A motor stands upright with its shaft pointing down into a gear room. Its pinion slides onto the keyed shaft from below and must not drop off.

Design the piece that holds it, using these facts:
- Datum: the floor of a round recess in the pinion's free end. The recess is 45 mm across and 12 deep.
- The pinion's bore is 35 mm. The shaft's end stops 1 mm short of the datum, inside the bore.
- The shaft has an M8 thread, 22 deep, in its end. The screw is an M8 × 20 socket head, 13 across and 8 high.
- Nothing may stand out of the recess.
- The teeth are straight, so there is no steady thrust: only the pinion's weight of about 1 kg, and shaking.
- It runs in grease.
- 300 are needed each year.

With straight teeth, the screw only has to keep the pinion up against the shaft's shoulder. A plain disc does that.

It is 44 mm across: loose in the 45 recess, and resting on a ring about 4 mm wide round the 35 bore. Because the shaft ends 1 mm short of the datum, the disc presses on the pinion and not on the shaft.

Thickness is limited by the recess. 3 mm plus the 8 mm head makes 11, which stays 1 mm below the pinion's end. The screw then enters the shaft by 20 - 3 - 1 = 16 mm, twice its diameter.

A disc this thin bridges from a 13 mm head to a 35 mm bore and would dish under an M8's full preload. The screw is therefore only nipped tight and secured with thread locker, which is ample for a 1 kg pinion.

The disc is turned from C45 bar with a 9 mm hole, parted off and tumbled. It needs no hardening.

The part in FreeCAD (millimetres):

```python
"""Pinion washer."""

import FreeCAD as App
import Part
from FreeCAD import Vector

LEAD_IN = 0.5
CLEARANCE = {3: 3.4, 4: 4.5, 5: 5.5, 6: 6.6, 8: 9, 10: 11, 12: 13.5, 16: 17.5, 20: 22}
DIAMETER = 44
THICKNESS = 3

washer = Part.makeCylinder(DIAMETER / 2, THICKNESS)
washer = washer.cut(Part.makeCylinder(CLEARANCE[8] / 2, THICKNESS))
rims = [e for e in washer.Edges if isinstance(e.Curve, Part.Circle)]

result = washer.makeChamfer(LEAD_IN, rims)
Part.show(result)
```
